At each end of a miniature rail carriage, a cap turns two rows of 2.381 mm balls through 180 degrees at up to 1 m/s. Offsets are from the middle plane, depths from the carriage's mounting face. Balls leave the steel body 6.25 mm out and re-enter 10.75 mm out, both 7.5 mm deep. The body has 1.5 mm locating holes, 1.6 mm deep, 11.7 mm out at depth 2.3. M2 screws pass 7.8 mm out at depth 3.6 and clamp with 250 N each through a steel plate on the outer face. A separate guide, a 1.3 mm bar with half-round posts 8.5 mm out, forms the turns' inner walls. A 0.4 mm wire runs 4.75 mm out at depth 7.5 and bends outward 4.7 mm beyond the body; the cap anchors it. The rail is 12 mm wide, its top 5 mm deep, with grooves following the balls, each with a slot for the wire. Grease enters centrally at depth 2.5. Yearly need: 400,000.

Ball forces in the turns are tiny, but the screws press steadily, so I choose glass-filled nylon. It is injection moulded and drawn along the rail, with 0.5 degrees of draft.

The joint face carries the turns' outer walls, 2.65 mm wide, and a close recess for the guide. Two 1.48 mm pegs pass through the guide and locate the cap on the body. A ridge on each leg runs in the rail's groove and ends in a blunt scoop, which lifts the balls out.

The cap is 5 mm thick. The wire's groove is 0.6 mm deep, about 0.1 mm clear on each side, and leaves 0.8 mm of plastic over the turn. It slopes back at its end, so the hooked wire cannot pull out towards the rail. Pockets 2.8 mm deep in the outer face thin the heavy places. A groove in the joint face leads grease to both turns.

CAD program (build123d, mm):

```python
"""Return cap."""

from math import cos, radians, sin
from build123d import *

RAIL_W = 12
BALL_Y, BALL_Z = 6.25, 7.5
TURN_R, PASSAGE_D = 2.25, 2.65  # turns and return bores
TURN_Y, RETURN_Y = BALL_Y + TURN_R, BALL_Y + 2 * TURN_R
MOUTH_D = 3  # lead-in on both sides of each joint
BODY_W = 27
CHANNEL_Z = 4.4
CHANNEL_R = 0.5
SCREW_Y, SCREW_Z = 7.8, 3.6
SCREW_HOLE = 2.2
CAP_T, CAP_W, CAP_Z0, CAP_Z1 = 5, 26.4, 0.8, 9.8
CAP_R, CAP_LOW_R = 0.7, 1.5
CAP_GAP = 0.3  # to the rail's sides
SCOOP_X, SCOOP_ROOT, SCOOP_TIP = 1.1, 1.7, 0.4  # the ridge that lifts the balls out of the rail
CORES = [(3.8, 2.6, 3.6, 1.8), (11, 3.7, 2.2, 3.4)]  # y, z, width, height
CORE_DEPTH, CORE_R = 2.8, 0.6
PEG_Y, PEG_Z, PEG_L = 11.7, 2.3, 1.2  # two pegs pass through the guide and locate the cap on the body
PEG_D = 1.48
PEG_CHAMFER = 0.2
DRAFT, FLOOR_R = 0.5, 0.4
GUIDE_T, GUIDE_Z1 = 1.3, 4.1  # the bar's ends lie flush in the cap's sides
GUIDE_WAIST_Z = 3.5
POST_Z = 5.4
GUIDE_PLAY = 0.03  # a close fit, which locates it and keeps the grease in
GREASE_D = 2
GREASE_Z = 2.5
WAY_W, WAY_DEPTH, WAY_Y, WAY_Z = 0.8, 0.4, 10.2, 1.7
WIRE_D, WIRE_Y, WIRE_R = 0.4, 4.75, 0.8
HOOK_Y, HOOK_L, HOOK_ANGLE = 9.7, 1.4, 30  # its ends hook into the caps
WIRE_PLAY = 0.1  # all round its ends, so that the steel plates don't pinch and bow it
SIDES = (1, -1)
SCREWS = [(side * SCREW_Y, SCREW_Z) for side in SIDES]
PEGS = [(side * PEG_Y, PEG_Z) for side in SIDES]
RETURNS = [(side * RETURN_Y, BALL_Z) for side in SIDES]
RACES = [(side * BALL_Y, BALL_Z) for side in SIDES]
JOINT_FACE = Plane((0, 0, 0), x_dir=(0, -1, 0), z_dir=(-1, 0, 0))  # of cap and guide, looking at the body
STANDING, SUNK = (Align.CENTER, Align.MIN), (Align.CENTER, Align.CENTER, Align.MAX)


def mirrored(half):
    """The corners of a symmetric outline, from those of its right half."""
    return half + [(-y, *rest) for y, *rest in reversed(half)]


def corner(sketch, u, v):
    return sketch.vertices().sort_by_distance((u, v))[0]


def mouths():
    """The lead-ins where the balls cross from the body to cap and guide, below z = 0."""
    with BuildPart() as cones:
        with Locations(*RETURNS, *RACES):
            Cone(0, MOUTH_D / 2, MOUTH_D / 2, align=SUNK)
    return cones.part


def end_outline():
    """The outside that cap and guide share."""
    with BuildSketch(Plane.YZ) as outline:
        with Locations((0, CAP_Z0)):
            Rectangle(CAP_W, CAP_Z1 - CAP_Z0, align=STANDING)
        fillet(outline.vertices().group_by(Axis.Y)[-1], CAP_R)
        fillet(outline.vertices().group_by(Axis.Y)[0], CAP_LOW_R)
    return outline.sketch


def grease_way():
    """A groove in cap and guide, which the body's end face closes."""
    with BuildSketch(Plane.YZ) as way:
        with Locations((0, WAY_Z)):
            Rectangle(2 * WAY_Y + WAY_W, WAY_W)
            Rectangle(WAY_W, GREASE_Z - WAY_Z, align=STANDING)
        with Locations((WAY_Y, WAY_Z), (-WAY_Y, WAY_Z)):
            Rectangle(WAY_W, BALL_Z - WAY_Z, align=STANDING)
    return extrude(way.sketch, amount=WAY_DEPTH, mode=Mode.PRIVATE)


def guide_blank(play=0):
    """Bar and posts; with play, their recess in the cap."""
    inner, outer = TURN_Y - GUIDE_T - play, TURN_Y + GUIDE_T + play
    half = [(BODY_W / 2, 0), (BODY_W / 2, GUIDE_Z1), (outer + POST_Z - GUIDE_Z1, GUIDE_Z1),
            (outer, POST_Z), (inner, POST_Z), (inner, GUIDE_WAIST_Z)]
    with BuildPart() as blank:
        with BuildSketch(Plane.YZ), Locations((0, play)):
            Polygon(*mirrored(half), align=None)
        extrude(amount=GUIDE_T)
        with BuildSketch(Plane.XY.offset(POST_Z + play)):
            with Locations((0, TURN_Y), (0, -TURN_Y)):
                Circle(GUIDE_T + play)
            split(bisect_by=Plane.YZ)
        extrude(amount=BALL_Z + PASSAGE_D / 2 - GUIDE_PLAY - POST_Z)
    return blank.part


def cap_blank():
    """The drafted U, with a ridge on each leg that runs in the rail's groove."""
    wall, crest = RAIL_W / 2 + CAP_GAP, WIRE_Y + WIRE_D / 2
    with BuildPart() as blank:
        with BuildSketch(Plane.YZ) as section:
            add(Plane.YZ.to_local_coords(end_outline()))
            half = [(wall, CHANNEL_Z), (wall, BALL_Z - SCOOP_ROOT / 2), (crest, BALL_Z - SCOOP_TIP / 2),
                    (crest, BALL_Z + SCOOP_TIP / 2), (wall, BALL_Z + SCOOP_ROOT / 2), (wall, CAP_Z1)]
            Polygon(*mirrored(half), align=None, mode=Mode.SUBTRACT)
            fillet([corner(section, side * wall, z) for side in SIDES for z in (CHANNEL_Z, CAP_Z1)], CHANNEL_R)
        extrude(amount=CAP_T, taper=DRAFT)
    return blank.part


def hook_points(x, y):
    """Corners of a wire's end that comes along y and turns outward at x."""
    angle = radians(HOOK_ANGLE)
    return [(x, y), (x, HOOK_Y), (x - HOOK_L * sin(angle), HOOK_Y + HOOK_L * cos(angle))]


with BuildPart() as cuts:
    # The outer wall of the turn
    with BuildSketch(Plane.YZ):
        with Locations((TURN_Y, BALL_Z)):
            SlotCenterToCenter(2 * TURN_R, PASSAGE_D)
        split(bisect_by=Plane.YZ.offset(TURN_Y))
    revolve(axis=Axis((0, TURN_Y, 0), (0, 0, 1)))
    # The ridge ends in a blunt scoop
    with Locations((0, 0, BALL_Z)):
        Box(2 * SCOOP_X, RAIL_W, PASSAGE_D)
    # Groove for the wire's end
    with BuildSketch(Plane.XY.offset(BALL_Z)) as groove:
        bend, knee, tip = hook_points(CAP_T - WIRE_D - 2 * WIRE_PLAY, WIRE_Y + WIRE_D / 2)
        past = tip[1] + WIRE_D
        Polygon((CAP_T / 2, bend[1]), (CAP_T / 2, WIRE_Y), (CAP_T, WIRE_Y), (CAP_T, past),
                (tip[0], past), tip, knee, bend, align=None)
        fillet(corner(groove, *bend), WIRE_R - WIRE_D / 2)
    extrude(amount=WIRE_D / 2 + WIRE_PLAY, both=True)
    # Cored from the outer face, under the steel plate
    with BuildSketch(Plane.YZ.offset(CAP_T)):
        for y, z, width, height in CORES:
            with Locations((y, z)):
                RectangleRounded(width, height, CORE_R)
    cores = extrude(amount=-CORE_DEPTH, taper=DRAFT)
    fillet(cores.edges().group_by(Axis.X)[0], FLOOR_R)
    mirror(about=Plane.XZ)
with BuildPart() as cap:
    add(cap_blank())
    add([cuts.part, guide_blank(GUIDE_PLAY), grease_way(), JOINT_FACE * mouths()], mode=Mode.SUBTRACT)
    with BuildSketch(Plane.YZ.offset(GUIDE_T)), Locations(*PEGS):
        Circle(PEG_D / 2)
    extrude(amount=-GUIDE_T - PEG_L)
    chamfer(cap.edges().group_by(Axis.X)[0], PEG_CHAMFER)
    with Locations(Plane.YZ):
        with Locations(*SCREWS):
            Hole(SCREW_HOLE / 2)
        with Locations((0, GREASE_Z)):
            Hole(GREASE_D / 2)

result = cap.part
```
